Pupils should see a robot's front drive through the opening in its sloping metal nose. This part covers that opening from behind.

Measure x from the centre line and s down the slope from the bend, in mm.

- The nose is 2 thick and flat from s 0. It reaches x ±77.5, and s 36.5 between x 48.5 and 67.5 on either side, but only s 33.3 across the middle.
- The opening runs from s 6.7, where it is 137 wide, to s 25.3, where it is 127 wide. Its lower edge rises to s 14.3 within x ±12.
- Four M2.5 x 8 screws at (±71, 4.2) and (±58, 31.8), with lock nuts 2.75 high behind.
- It must not show beyond the metal's edge.
- Indoor use, knocks from hands, no structural load.
- 2,000 a year.

Clear acrylic gives the view, and a flat pane needs no tool: it is laser-cut from 3 mm sheet with its holes in the same pass.

The thickness follows from the screws. Of their 8 mm, the nose takes 2 and the pane 3, which leaves 3 for the 2.75 mm nut.

The outline follows the nose but stays at least 1 mm inside its free edges, so no plastic edge shows. At the top it starts 0.5 mm below the bend, where the metal runs on and hides it. It overlaps the opening by 5 mm or more all round. The lower edge steps up between the two lower screws, as the metal does.

The holes are 2.9 mm, loose on the screws so that tightening doesn't wedge the plastic, and leave over 2 mm to the nearest edge. The corners are rounded by 1 mm.

The model, in FreeCAD:

```python
"""Window."""

import FreeCAD as App
import Part
from FreeCAD import Vector

M25_CLEAR = 2.9
CORNER_R = 1
WINDOW_SCREWS = [(side * x, y) for x, y in ((71, 4.2), (58, 31.8)) for side in (1, -1)]
WINDOW, WINDOW_T = [(75.5, 0.5), (75.5, 6), (67, 35.5), (51, 35.5), (46, 30.5)], 3


def both_sides(half):
    return half + [(-x, y) for x, y in reversed(half)]


points = [Vector(x, y, 0) for x, y in both_sides(WINDOW)]
pane = Part.Face(Part.makePolygon(points + points[:1]))
window = pane.extrude(Vector(0, 0, WINDOW_T))

corners = [e for e in window.Edges if abs(e.CenterOfMass.z - WINDOW_T / 2) < 1e-6]
window = window.makeFillet(CORNER_R, corners)

holes = [Part.makeCylinder(M25_CLEAR / 2, WINDOW_T + 2, Vector(x, y, -1)) for x, y in WINDOW_SCREWS]
window = window.cut(holes)

result = window
Part.show(result)
```
